Between a power supply's 40 mm fan and its steel end panel there is a 1 mm gap. The part in it spaces the two, holds the status lamp and sets the fan's height until the screws are in. Datum: the fan's axis.
- Fan: 40 mm square, bore 38 mm, screws of 3.9 mm on a 32 mm square.
- Panel: air opening 32 mm across its flats.
- Lamp: 3 mm body, 4.2 mm long in front of a 3.8 mm flange, centred 23.9 mm left and 9.4 mm up, seen from the fan toward the panel. Its tip should reach the outer face of the 1 mm panel.
- Above the fan there is 3 mm of free height, but only over its last 2 mm before the gap.
- The fan slides in along its axis.
- Flame-retardant.
- 300,000 pieces a year.

Lamp socket, spacer and fan stop can be one moulding. I use PC-ABS V0, parted at the face that lies on the panel.

The frame is 1 mm thick, with a 38 mm bore like the fan's. That bore alone would leave strips of only 0.6 and 0.8 mm at top and bottom. The panel is closed beyond 16 mm from the axis anyway, so I fill the bore there, and the strips become more than 3.5 mm wide. At the sides the frame is down to 1 mm, so it needs care until it is clamped.

Two ears, 9 mm wide, reach 1.5 mm over the fan with 0.05 mm of play. The fan slides in under them and can't rise out of the frame. But the frame itself is loose until the screws are driven: only the lamp holds it, with 0.25 mm of play in the panel's 3.5 mm hole, and it can turn about the lamp. So the ears alone don't set the fan's height. Lay the case flat on the bench, where the fan stands through the floor's cut-out only 0.1 mm low, and press the fan down until the first two screws are in. The screws have 0.15 mm of play all round in the panel's 4.2 mm holes, which covers that.

An arm to the left carries the lamp's socket, a 3.1 mm hole 3 mm deep. The lamp's flange stops on its inner end, which leaves the tip 0.2 mm proud of the panel. The frame is rigid and damps no vibration.

CAD program (CadQuery, mm):

```python
"""Fan isolator. Frame between fan and end panel, with two ears over the fan and the lamp's socket.

The origin is not on the fan's axis, which runs along y at x = 18, z = 20.1.
The panel lies toward +y, on the face at y = 194.5; up is +z, left is -x.
"""

import cadquery as cq

T = 1
FAN_END = 195.5
FAN = 40
FAN_DEPTH = 28
FAN_PITCH = 32
FAN_BORE = 38
FAN_X, FAN_Z, ISOLATOR_T = 18, 20.1, 1
FAN_TOP = FAN_Z + FAN / 2
FAN_BACK = FAN_END - T - ISOLATOR_T
FAN_FRONT = FAN_BACK - FAN_DEPTH
FAN_SCREWS = [(FAN_X + a * FAN_PITCH / 2, FAN_Z + b * FAN_PITCH / 2) for a in (-1, 1) for b in (-1, 1)]
VENT = 32  # across the flats of the air opening
EAR_W = 9
EAR_H = 1.1
LAMP = (-5.9, 29.5)
FAN_SCREW_HOLE = 4.2


def across(y):
    """The x-z plane at y; it extrudes toward -y."""
    return cq.Workplane("XZ", origin=(0, y, 0))


def window(u0, u1, v0, v1, r=0):
    plate = (
        across(FAN_END - T)
        .center((u0 + u1) / 2, (v0 + v1) / 2)
        .rect(u1 - u0, v1 - v0)
        .extrude(ISOLATOR_T)
    )
    return plate.edges("|Y").fillet(r) if r else plate


def block(x0, x1, y0, y1, z0, z1):
    return cq.Workplane(origin=(x0, y0, z0)).box(x1 - x0, y1 - y0, z1 - z0, centered=False)


face, top = FAN_END - T, FAN_TOP

isolator = (
    window(FAN_X - FAN / 2, FAN_X + FAN / 2, top - FAN + 0.2, top - 0.4, 2)
    .union(window(LAMP[0] - 2.7, FAN_X, LAMP[1] - 4, LAMP[1] + 4, 1))
    .cut(across(face).center(FAN_X, FAN_Z).circle(FAN_BORE / 2).extrude(ISOLATOR_T))
)
for z in (FAN_Z - VENT / 2 - 3.1, FAN_Z + VENT / 2):
    isolator = isolator.union(window(FAN_X - FAN_PITCH / 2, FAN_X + FAN_PITCH / 2, z, z + 3.1))

ears = (
    across(face)
    .pushPoints([(FAN_X + s * (FAN - EAR_W) / 2, top + EAR_H - 4.4 / 2) for s in (-1, 1)])
    .rect(EAR_W, 4.4)
    .extrude(ISOLATOR_T + 1.5)
)
isolator = isolator.union(ears).cut(
    block(FAN_X - FAN / 2, FAN_X + FAN / 2, FAN_FRONT, FAN_BACK, FAN_Z, top + 0.05)
)

isolator = (
    isolator
    .union(across(FAN_BACK).center(*LAMP).circle(2.6).extrude(2))
    .cut(across(face).pushPoints(FAN_SCREWS).circle(FAN_SCREW_HOLE / 2).extrude(3))
    .cut(across(face).center(*LAMP).circle(1.55).extrude(3))
)

result = isolator
```
